Two halves of a waterproof fuse holder are drawn together by this nut. Zero is the flat end of the threaded half; plus runs towards the other half.

- **Threaded half:** external M22 x 1.5 from 0 to −7.8, with a 0.4 mm lead. A hexagonal flange starts at −7.8.
- **Other half:** a flange 19.4 mm across, from 1.4 to 3.9, with a 17.4 mm body behind it. The nut is slipped on from behind, pulls on the flange's back and must turn freely round it. An O-ring lies between 0 and 1.4.

Tightening is by 24 mm spanner, up to 2.2 N m, and the wires may add a 400 N pull. At least 3.5 turns should engage. It lives in wet pole bases at −35 to 90 °C, next to 600 V. Keep within 30 mm across and 9 g. Yearly need: 200,000.

In brass this nut would weigh about 15 g, thread included; in glass-filled PBT it weighs about 2.9 g and insulates. It is injection moulded on an unscrewing core, and the hexagon keeps it from turning with the core.

A 2 mm lip with a 17.7 mm hole clears the body by 0.15 mm a side and catches the flange's back. Under it, a 20.3 mm recess clears the flange. The thread is 7.5 mm long. When tight, about 5.4 mm of it engages, or 3.6 turns, and the mouth stops 1.9 mm short of the hexagonal flange.

The 24 mm spanner and M22 thread leave a wall of only 0.9 mm at the flats near the mouth. Tightening pulls with about 500 N and the wires with 400 N. The section at the thread's end is about 106 mm², so the mean stress is 8.5 MPa, before bending. The thread ends in a cone to avoid a sharp corner there. Overtightening still needs a test.

The model, in CadQuery:

```python
"""Coupling nut; z = 0 is its mouth, which lies at -5.9 from the brief's zero when tight, and plus runs to the lip."""

from math import cos, radians, sin, tan
import cadquery as cq

DRAFT = 0.6  # tapers the straight tubes and flats
SLOPE = tan(radians(DRAFT))
CORNER_R = 0.4
PROUD = 0.1  # height of the gate's pip
BAND_D = 17.4
EDGE = 0.2
THREAD_D, PITCH = 22, 1.5  # ISO M22 x 1.5, 6H/6g; the bore is drawn plain at the nominal diameter, that of the thread's roots
THREAD_DEPTH = 0.6 * PITCH
NUT_AF, NUT_D, NUT_H, NUT_CHAMFER = 24, 25.8, 11.8, 0.9
LIP_T, SEAM_STEP, PIP_D = 2, 0.06, 1.6  # the seam, with the gate's pip on it, is level with the lip
LIP_D, THREAD_L, RECESS_D = BAND_D + 0.3, 7.5, 20.3  # the recess for the flange is inside the thread's crests
LIP_Z = NUT_H - LIP_T


def drafted(d, z, length, slope=SLOPE):
    """A round of diameter d at height z that narrows along its length, up or down."""
    height = abs(length)
    cone = cq.Solid.makeCone(
        d / 2, d / 2 - slope * height, height, cq.Vector(0, 0, z), cq.Vector(0, 0, length)
    )
    return cq.Workplane(obj=cone)


def hexagon(flats, corners, z, length, bevel):
    """Drafted spanner flats with round corners from height z, chamfered at the far end."""
    r = flats / 2 / cos(radians(30))
    points = [(r * cos(radians(a)), r * sin(radians(a))) for a in range(30, 390, 60)]
    prism = (
        cq.Workplane(cq.Plane((0, 0, z), (1, 0, 0), (0, 0, length)))
        .polyline(points)
        .close()
        .extrude(abs(length), taper=DRAFT)
    )
    far_end = ">Z" if length > 0 else "<Z"
    return drafted(corners, z, length).faces(far_end).edges().chamfer(bevel).intersect(prism)


nut = hexagon(NUT_AF, NUT_D, LIP_Z, -LIP_Z, NUT_CHAMFER).union(
    hexagon(NUT_AF - 2 * SEAM_STEP, NUT_D - 2 * SEAM_STEP, LIP_Z, LIP_T, NUT_CHAMFER)
)
pip = cq.Workplane("YZ").center(0, LIP_Z).circle(PIP_D / 2).extrude(NUT_AF / 2 + PROUD)
nut = nut.union(pip)

# Thread, its run-out, and the lip that passes over the other half's body and catches its flange
thread = cq.Workplane("XY").circle(THREAD_D / 2).extrude(THREAD_L)
recess = drafted(RECESS_D, THREAD_L, LIP_Z - THREAD_L).faces(">Z").edges().fillet(CORNER_R)
nut = (
    nut.cut(thread)
    .cut(recess)
    .cut(drafted(THREAD_D, THREAD_L, THREAD_DEPTH, 1))
    .cut(drafted(LIP_D, LIP_Z, LIP_T, -SLOPE))
    .cut(drafted(THREAD_D + 2 * EDGE, 0, EDGE, 1))
)

result = nut
```
